We need the stationary ring of a car's front wheel bearing. Distances are inboard from the wheel face, on the axle line.

Inside run two rows of 12 mm balls on a 62 mm circle, centred at 29.5 and 53.5, back to back with 35° contact. At the limit of grip a ball's contact may climb to about 73°. A 75 mm seal, 5 wide, sits at each end, its inner face at 21 and at 60.

The ring fits an 84 mm bore, with a 0.8 mm chamfer at its mouth, in the wheel carrier, whose face is at 49, and must slide out without a press. Four M12 x 1.5 bolts come from inboard at (±42, −31) and (±32, 47), rearward and up; their tips reach 31. A speed sensor passes behind the ring, so end it at 68. The hub turns in front, its shoulder at 14.5.

The tilting moment reaches 1,620 N·m. Quantity: 200,000 a year.

The ring needs hard raceways and soft, tough ears with threads, so it is a C45 forging, hardened by induction only where the balls run. The ears' fronts and flanks stay as forged, with 5° draft.

The grooves have a 6.25 mm radius for the 6 mm ball and run up to 78°, above the 73° that the contact may reach. Both are ground in one holding, because their spacing sets the preload. The rib between them comes down to 64 mm across.

The spigot is 83.94 mm, a sliding fit, and 19 mm long. The wall behind the inboard groove is 4.9 mm, backed by the carrier's bore. The ears are 14 mm thick, 1.17 diameters of M12 thread, and their holes go through, so the bolt tips stand 4 mm proud. Cones 1.2 mm long lead the seals into their seats.

CAD program (CadQuery, mm):

```python
"""Outer ring. z = 0 is the wheel face and z points outboard, so distances inboard are negative; x is rearward and y up."""

from math import cos, hypot, radians, sin, tan
import cadquery as cq

BALL_D = 12
PITCH_R = 31
CONTACT = 35
ROWS = (-29.5, -53.5)
GROOVE_R, GROOVE_ARC = 6.25, 78  # at the limit of grip a ball's contact reaches 73 degrees
BALL_PRELOAD = 0.004  # each unit's rings are gauged as pressed together, and its balls picked to suit from sizes 0.002 apart
RIB_R = 32
RING_TOP = -16
RING_END = -68
SEAL_R = 37.5
SEAL_SEATS = (-21, -60)
SEAL_LEAD, SEAL_LEAD_LENGTH = 0.5, 1.2  # cones that lead the seals in
SPIGOT_R = 42
EAR_TOP = -35
MOUNT = -49
EAR_R = 11.5
HUB_BOLTS = [(42, -31), (32, 47), (-32, 47), (-42, -31)]
HUB_THREAD = 12
FORGE_DRAFT = 5


def outline(corners):
    """A closed outline with rounded corners, drawn from a sharp first corner."""
    line = cq.Workplane("XZ").moveTo(*corners[0])
    for before, corner, after in zip(corners, corners[1:], corners[2:] + corners[:1]):
        if len(corner) == 2:
            line = line.lineTo(*corner)
            continue
        point, radius = cq.Vector(*corner[:2]), corner[2]
        back = (cq.Vector(*before[:2]) - point).normalized()
        ahead = (cq.Vector(*after[:2]) - point).normalized()
        half = back.getAngle(ahead) / 2
        start = point + back * (radius / tan(half))
        middle = point + (back + ahead).normalized() * (radius / sin(half) - radius)
        end = point + ahead * (radius / tan(half))
        line = line.lineTo(start.x, start.y).threePointArc((middle.x, middle.y), (end.x, end.y))
    return line.close()


def turned(corners):
    """An outline of (radius, z), revolved."""
    return outline(corners).revolve(360, (0, 0, 0), (0, 1, 0))


def slab(plan, parting, top, bottom, draft, radius):
    """A plan drawn both ways from a parting, with draft and rounded edges."""
    base = cq.Workplane("XY", origin=(0, 0, parting))
    upper = base.placeSketch(plan).extrude(top - parting, taper=draft)
    lower = base.placeSketch(plan).extrude(parting - bottom, taper=draft).mirror("XY", (0, 0, parting))
    return upper.union(lower).faces(">Z or <Z").edges().fillet(radius)


def raceway(row, out, way, shoulder):
    """Corners of a raceway, from its floor to its shoulder. out: 1 on the outer ring; way: the side of the shoulder."""
    shift, arc = GROOVE_R - BALL_D / 2 + BALL_PRELOAD, radians(GROOVE_ARC)
    floor = PITCH_R + out * (GROOVE_R - shift * cos(radians(CONTACT)))
    corner = row + way * (GROOVE_R * tan(arc / 2) - shift * sin(radians(CONTACT)))
    return [(floor, corner, GROOVE_R), (shoulder, corner + way * abs(shoulder - floor) / tan(arc))]


OUTER_RACES = raceway(ROWS[0], 1, -1, RIB_R) + raceway(ROWS[1], 1, 1, RIB_R)[::-1]
OUTER_BORE = [(SEAL_R + SEAL_LEAD, RING_TOP), (SEAL_R, RING_TOP - SEAL_LEAD_LENGTH), (SEAL_R, SEAL_SEATS[0]), (OUTER_RACES[0][0], SEAL_SEATS[0]),
              *OUTER_RACES,
              (OUTER_RACES[0][0], SEAL_SEATS[1]), (SEAL_R, SEAL_SEATS[1]), (SEAL_R, RING_END + SEAL_LEAD_LENGTH), (SEAL_R + SEAL_LEAD, RING_END)]


def ear_plan(body_r, ear_r, blend):
    """A round body with an ear at each hub bolt."""
    return (
        cq.Sketch()
        .circle(body_r)
        .push(HUB_BOLTS)
        .circle(ear_r)
        .reset()
        .clean()
        .vertices()
        .filter(lambda v: abs(hypot(v.X, v.Y) - body_r) < 0.01 and abs(v.Y) > 0.01)
        .fillet(blend)
        .reset()
    )


def outer_ring_forging():
    slope, middle = tan(radians(FORGE_DRAFT)), (EAR_TOP + MOUNT) / 2
    ears = slab(ear_plan(49, EAR_R + 0.5, 20), middle, EAR_TOP, MOUNT - 1.2, FORGE_DRAFT, 1.5)
    body = turned([(0, RING_TOP + 1.2), (40.5, RING_TOP + 1.2, 2), (40.5 + 20.2 * slope, EAR_TOP, 3), (46.7, EAR_TOP), (46.7, MOUNT - 1.2),
                   (SPIGOT_R + 2.7, MOUNT - 1.2, 2), (SPIGOT_R + 2.7 - 19 * slope, RING_END - 1.2, 2), (0, RING_END - 1.2)])
    return ears.union(body)


SPIGOT = [(SPIGOT_R - 1, RING_END), (SPIGOT_R - 0.03, RING_END + 1), (SPIGOT_R - 0.03, MOUNT, 0.4)]

ring = outer_ring_forging().intersect(turned([*OUTER_BORE, *SPIGOT, (70, MOUNT), (70, RING_TOP)]))
holes = cq.Workplane("XY").pushPoints(HUB_BOLTS).circle(HUB_THREAD / 2).extrude(-100)

result = ring.cut(holes)
```
